Please design the left side wall of an optical tower. With its opposite number, 120 mm away inside, it holds a beam splitter and a mirror at 45 degrees.

Datum: y back from the tower's front plate, z up from the deck.

- Splitter: 125 x 80 x 3 glass, centre at y 44, z 162, rising to the rear.
- Mirror: 125 x 60 x 3 glass, centre at y 44, z 222, falling to the rear.
- Front plate at y 0 and rear plate at y 118, each with M3 screws at z 32 and 217.
- Deck: M3 screws from below at y 14 and 104.
- Roof at z 249.

The glasses go in after the walls stand square on the deck: the splitter before the rear plate is fitted, the mirror before the front plate and roof. They must not be strained. Loads are the glasses' weight, 130 g, and that of the end plates and roof with the lamp, camera, filter wheel and motors on them, about 1.3 kg, all screwed to the two walls. Reflections spoil the measurement. 1,500 a year.

Both glasses have to slide into a frame that already stands, so each sits in a milled groove that runs out at an edge. The splitter's groove leaves at the rear edge, near the top; the mirror's leaves at the top edge, towards the front. The closed lower ends set the positions. End plate and roof later cover the mouths.

The wall is a 6 mm plate of aluminium 6061-T6, 118 x 249 mm. Grooves are 3 mm deep, which leaves 3 mm behind them. With 126 mm between the groove floors, the 125 mm glasses have 1 mm of end play. The grooves are 3.4 mm wide for 3 mm glass, so nothing pinches; a dab of silicone takes up the play.

M3 threads, 8 mm deep, enter the front, rear and bottom edges. In 6 mm plate they leave 1.5 mm on each side, so the tower needs no brackets. The end plates and all they carry put only 13 N on their eight screws. Black anodising cuts reflections.

The model, in CadQuery:

```python
"""Left cheek. The tower's cheek on that side, whose grooves run out, so that splitter and mirror slide into the screwed frame.

y and z are the whole instrument's, x is the plate's own: the front edge lies at y = 28 and the foot at z = 203. x = 0 is the middle of the plate, and the grooved face is at x = 3.
"""

import math

import cadquery as cq

BAY = 72
PLATE_T = 6
DECK_Z = 197
DECK_TOP = DECK_Z + PLATE_T
TOWER_Y = (BAY - 44, BAY + 74)
TOWER_TOP = 452
GROOVE = 3
OPTIC_T = 3
GROOVE_W, CAMERA_Z, LAMP_Z = OPTIC_T + 0.4, 365, 425
OPTICS = {"Beam splitter": (BAY, CAMERA_Z, 45, 80, 70), "Fold mirror": (BAY, LAMP_Z, -45, 60, -14)}  # y, z, tilt, length, the groove's run to the edge
TOWER_FEET, TOWER_SCREW_Z = (BAY - 30, BAY + 60), (235, 420)
THREAD_PITCH = {2.5: 0.45, 3: 0.5, 4: 0.7, 5: 0.8, 6: 1, 8: 1}


def tapped(body, d, depth, entry, places):
    """Blind threads, entered from the entry workplane."""
    pitch = THREAD_PITCH[d]
    body = body.copyWorkplane(entry).pushPoints(places).hole(d, depth)
    return body.copyWorkplane(entry).pushPoints(places).hole(d - pitch, depth + 3 * pitch)


side = -1

cheek = (
    cq.Workplane("YZ")
    .center(sum(TOWER_Y) / 2, (TOWER_TOP + DECK_TOP) / 2)
    .rect(TOWER_Y[1] - TOWER_Y[0], TOWER_TOP - DECK_TOP)
    .extrude(PLATE_T / 2, both=True)
    .edges("|X")
    .fillet(3)
)

for y, z, tilt, length, run in OPTICS.values():
    angle = math.radians(tilt)
    groove = (
        cq.Workplane("YZ")
        .center(y + run / 2 * math.cos(angle), z + run / 2 * math.sin(angle))
        .slot2D(length + abs(run) + GROOVE_W, GROOVE_W, tilt)
        .extrude(-side * GROOVE)
    )
    cheek = cheek.cut(groove)

cheek = tapped(cheek, 3, 8, cq.Workplane("XZ", origin=(0, TOWER_Y[0], 0)), [(0, z) for z in TOWER_SCREW_Z])
cheek = tapped(cheek, 3, 8, cq.Workplane("ZX", origin=(0, TOWER_Y[1], 0)), [(z, 0) for z in TOWER_SCREW_Z])
cheek = tapped(cheek, 3, 8, cq.Workplane("YX", origin=(0, 0, DECK_TOP)), [(y, 0) for y in TOWER_FEET])

result = cheek
```
